- Keeps a lithium pouch cell from rattling inside a hand-assembled instrument, one on each broad face of the cell.
- The cell's pouch is 38 × 20 × 10 mm. Its long edges are rounded 3 mm, so the flat of each broad face is 14 mm wide.
- The cell lies midway between a plastic floor and the bare back of a circuit board, 12.95 mm apart.
- It is slid in sideways, across its 20 mm width, with the pads already on it, and must come out again for replacement.
- Pouch cells swell with age; the pads must give way without sharp pressure on the foil.
- Indoors, 5 to 40 °C.
- 40,000 a year.

The free gap on each face is (12.95 − 10) ÷ 2, or about 1.5 mm. A 2 mm sheet of soft foam is squeezed there by a quarter, enough to hold the cell. If the cell grows by 1 mm, each pad still has about 1 mm left. A hard spacer would put that growth straight into the foil and the circuit board.

The pad is 14 mm wide, so it presses on the flat of the pouch only, and 31 mm long, which stops it 3.5 mm short of each end. One adhesive face holds it to the cell; the other is dry, so the cell can slide in and out.

The outline is a plain rectangle cut from stock sheet with a steel-rule die. Its corners are rounded 2 mm, as square ones would catch and peel when the cell goes in.

The part in OpenSCAD (millimetres):

```openscad
// Foam pad.

$fn = 96;

// soft foam, squeezed by a quarter; the rest is room for the cell to swell
pad_l = 31;
pad_w = 14;
pad_t = 2;
pad_r = 2;

module rounded_rectangle(l, w, r) {
    offset(r = r)
        square([l - 2 * r, w - 2 * r], center = true);
}

linear_extrude(height = pad_t)
    rounded_rectangle(pad_l, pad_w, pad_r);
```
